Each forearm of a humanoid is closed by two half covers, and one shape should serve for both halves of both arms, 1,200 pieces a year. They surround a tube of 33.5 mm radius which, measured down the forearm's axis from the elbow, runs from 130 to 198 mm and has one radial M3 thread on each side, 193 mm down, in the direction in which the halves come off. The elbow's cover ends at 129 mm; at 226 mm lies the wrist's axis, in that same direction, round which a link with outer faces 27 mm from the middle swings 33 degrees each way, a cable lying on one of them out to 30.5 mm.

One shape for four places means that the half shell must be symmetric front to back, and fit when turned half round. Moulding in PC-ABS with a 2 mm wall then needs a single mould for 1,200 pieces a year. The parts are painted silver.

There is one thread a side, so one screw has to hold a cover 125 mm long. Two thin ribs inside, 138 and 180 mm down, are curved to the tube with 0.1 mm of play. The screw pulls the foot of its well onto the tube, and the ribs then stop the upper end from twisting aside or being pressed in. Against lifting, that end has at first only the screw's grip on the foot, which is 9.4 mm across. Should the foot rock on its lower edge, 198 mm down, the rims below it meet those of the other half: each stands 0.2 mm off the parting, and they end at 224 mm, 26 mm below that edge. The upper end, 68 mm above it, can thus lift by about 0.4 x 68 / 26 = 1 mm.

The shell widens slightly to 76 mm at 190 mm down. Its lower end is rounded about the wrist's axis and covers the joint's flanks to 255 mm. From 224 mm down everything within 30.5 mm of the middle plane is cut away, 3.5 mm clear of the link's face, which is the room the cable takes. The upper end stops 1 mm short of the elbow's cover.

The model, in CadQuery:

```python
"""Forearm cover. The origin is at the elbow, on the forearm's axis, and z points up: what lies 193 mm down is at z = -193. The cover comes off along x."""

import math
import cadquery as cq

CLEARANCE = {2: 2.4, 2.5: 2.9, 3: 3.4, 4: 4.5, 5: 5.5, 6: 6.6}  # ISO 273, medium
FOREARM = 226
ARM_TWIST_FACE = -129
MINI_FACE = 22
THIN_WALL = 2
DRAFT = 2
SEAM = 1
RIM_GAP = 0.2  # each half shell stands so far off the parting
FOREARM_ROWS = [(-FOREARM - 31, 34, 36, 2.9), (-190, 38, 38, 2.1), (ARM_TWIST_FACE - SEAM, 37, 37, 2)]  # z, half width in y, height in x, fullness
CUP = 67
CUP_END = -198
PLUG = 10
SADDLES = (-138, -180)
WRIST_PLATE = 5
WELL, WELL_FLOOR = 3.2, 2  # screw wells of the covers


def sin(degrees):
    return math.sin(math.radians(degrees))


def cos(degrees):
    return math.cos(math.radians(degrees))


def half_section(row, slope, past, points):
    """Points round one half of a row, and the directions in which it leaves and meets the parting."""
    z, width, height, fullness = row
    height += past
    lean = min(slope * height, 0.6 * width)
    fine = []
    for k in range(401):
        t = k * math.pi / 400
        rise = math.sin(t) ** (2 / fullness) if 0 < k < 400 else 0
        across = math.copysign(abs(math.cos(t)) ** (2 / fullness), math.cos(t))
        fine.append(((width - lean * rise) * across, height * rise - past))
    run = [0]
    for a, b in zip(fine, fine[1:]):
        run.append(run[-1] + math.dist(a, b))
    even, i = [fine[0]], 0
    for k in range(1, points):
        s = run[-1] * k / points
        while run[i + 1] <= s:
            i += 1
        t = (s - run[i]) / (run[i + 1] - run[i])
        even.append(tuple(a + (b - a) * t for a, b in zip(fine[i], fine[i + 1])))
    even.append(fine[-1])
    pace = run[-1] / points / math.hypot(lean, height)
    ways = [cq.Vector(up * height * pace, -lean * pace, 0) for up in (1, -1)]
    return [cq.Vector(h, a, z) for a, h in even], ways


def rounded_end(row, depth):
    """Rows that close an end over that depth, as a barrel about the pull."""
    z, width, height, fullness = row
    out = []
    for f in (0.12, 0.2, 0.3, 0.4, 0.5, 0.6, 0.7, 0.8, 0.87, 0.93, 0.97, 0.99, 1):
        g = 1 - 0.4 * (1 - f) ** 2
        out.append((z + depth * (1 - math.sqrt(1 - f * f)), width * f, height * g, fullness))
    return out


def even_rows(rows, pace):
    """Rows at even steps, on curves that pass through the given ones and never overshoot them."""
    steps = [math.hypot(b[0] - a[0], max(abs(v - u) for u, v in zip(a[1:3], b[1:3]))) for a, b in zip(rows, rows[1:])]
    rates = [[(v - u) / h for u, v in zip(a, b)] for a, b, h in zip(rows, rows[1:], steps)]
    slopes = [rates[0], *([2 * p * q / (p + q) if p * q > 0 else 0 for p, q in zip(a, b)] for a, b in zip(rates, rates[1:])), rates[-1]]
    out, count = [], max(round(sum(steps) / pace), 8)
    for i in range(count):
        s, k = i * sum(steps) / (count - 1), 0
        while k < len(steps) - 1 and s > steps[k]:
            s, k = s - steps[k], k + 1
        t, h = s / steps[k], steps[k]
        out.append([(1 + 2 * t) * (1 - t) ** 2 * a + t * (1 - t) ** 2 * h * p + t * t * (3 - 2 * t) * b + t * t * (t - 1) * h * q
                    for a, b, p, q in zip(rows[k], rows[k + 1], slopes[k], slopes[k + 1])])
    return out


def neighbours(rows):
    return [(rows[max(k - 1, 0)], rows[min(k + 1, len(rows) - 1)]) for k in range(len(rows))]


def laid_rows(wall, pace):
    """The rows of the outside, or of the room a wall further in. The open end runs on a little, to be trimmed."""
    rows = [(r[0], *(r[i] - wall * min(math.hypot(1, (b[i] - a[i]) / (b[0] - a[0])), 3) for i in (1, 2)), r[3])
            for r, (a, b) in zip(FOREARM_ROWS, neighbours(FOREARM_ROWS))]
    first, *middle, last = rows
    first = (first[0] + wall, *first[1:])
    last = (last[0] + (1 if wall else 2), *last[1:])
    depth = -FOREARM - FOREARM_ROWS[0][0]
    return even_rows([*rounded_end(first, depth - wall), *middle, last], pace)


def forearm_body(wall, pace=7, points=12):
    """One half of a smooth body through the rows; with a wall, the room inside it, which reaches 1 past the parting."""
    rows, sections = laid_rows(wall, pace), []
    past = 1 if wall else 0
    for row, (a, b) in zip(rows, neighbours(rows)):
        steep = min(math.hypot(1, abs(b[1] - a[1]) / (b[0] - a[0])), 3)
        spots, ways = half_section(row, steep * sin(DRAFT), past, points)
        curve = cq.Edge.makeSpline(spots, tangents=ways, parameters=[float(k) for k in range(points + 1)], scale=False)
        sections.append(cq.Wire.assembleEdges([curve, curve.mirror("YZ", (-past, 0, 0))]))

    # The loft goes all the way round; its +x side is the skin of this half
    outside = max(cq.Solid.makeLoft(sections).Faces(), key=lambda face: face.Center().x)
    rims = sorted(outside.Edges(), key=lambda edge: edge.positionAt(0.5).x)
    chords = [cq.Edge.makeLine(edge.startPoint(), edge.endPoint()) for edge in rims[2:]]
    outlines = [[edge, chord] for edge, chord in zip(rims[2:], chords)] + [rims[:2] + chords]
    flats = [cq.Face.makeFromWires(cq.Wire.assembleEdges(edges)) for edges in outlines]
    body = cq.Solid.makeSolid(cq.Shell.makeShell([outside, *flats])).fix()
    return cq.Workplane(obj=body.translate(cq.Vector(RIM_GAP, 0, 0)))


def rod(start, length, radius, taper=0.0):
    """A cylinder along x from that point, or a cone that widens by the angle."""
    start, along = cq.Vector(*start), cq.Vector(1, 0, 0)
    if taper:
        solid = cq.Solid.makeCone(radius, radius + length * sin(taper) / cos(taper), length, start, along)
    else:
        solid = cq.Solid.makeCylinder(radius, length, start, along)
    return cq.Workplane(obj=solid)


well = (CUP / 2, 0, CUP_END + PLUG / 2)

room = forearm_body(THIN_WALL).cut(rod(well, 90, WELL + 1.5, 0.7))

# Two saddle ribs lie round the tube (CUP is its diameter) with 0.1 of play, so that one screw holds the shell.
for z in SADDLES:
    saddle = (
        cq.Workplane("XZ")
        .polyline([(r, z + rise) for r, rise in ((CUP / 2 + 0.1, -0.4), (45, -0.9), (45, 0.9), (CUP / 2 + 0.1, 0.4))])
        .close()
        .revolve(360, (0, 0, 0), (0, 1, 0))
    )
    room = room.cut(saddle)

# What trims the open end, with draft
beyond = (
    cq.Workplane(cq.Plane(origin=(0, 0, FOREARM_ROWS[-1][0]), xDir=(0, 1, 0), normal=(sin(0.6), 0, cos(0.6))))
    .rect(300, 300)
    .extrude(30)
)

cheek = MINI_FACE + WRIST_PLATE + 3.5
notch = (
    cq.Workplane("XZ")
    .polyline([(-2, 2 - FOREARM), (cheek, 1 - FOREARM), (cheek, -300), (-2, -300)])
    .close()
    .extrude(60, both=True)
    .edges(cq.selectors.NearestToPointSelector((cheek, 0, 1 - FOREARM)))
    .fillet(3)
)

result = (
    forearm_body(0)
    .cut(room)
    .cut(beyond)
    .cut(notch)
    .cut(rod((well[0] + WELL_FLOOR, well[1], well[2]), 90, WELL, 0.7))
    .cut(rod(well, WELL_FLOOR, CLEARANCE[3] / 2))
)
```
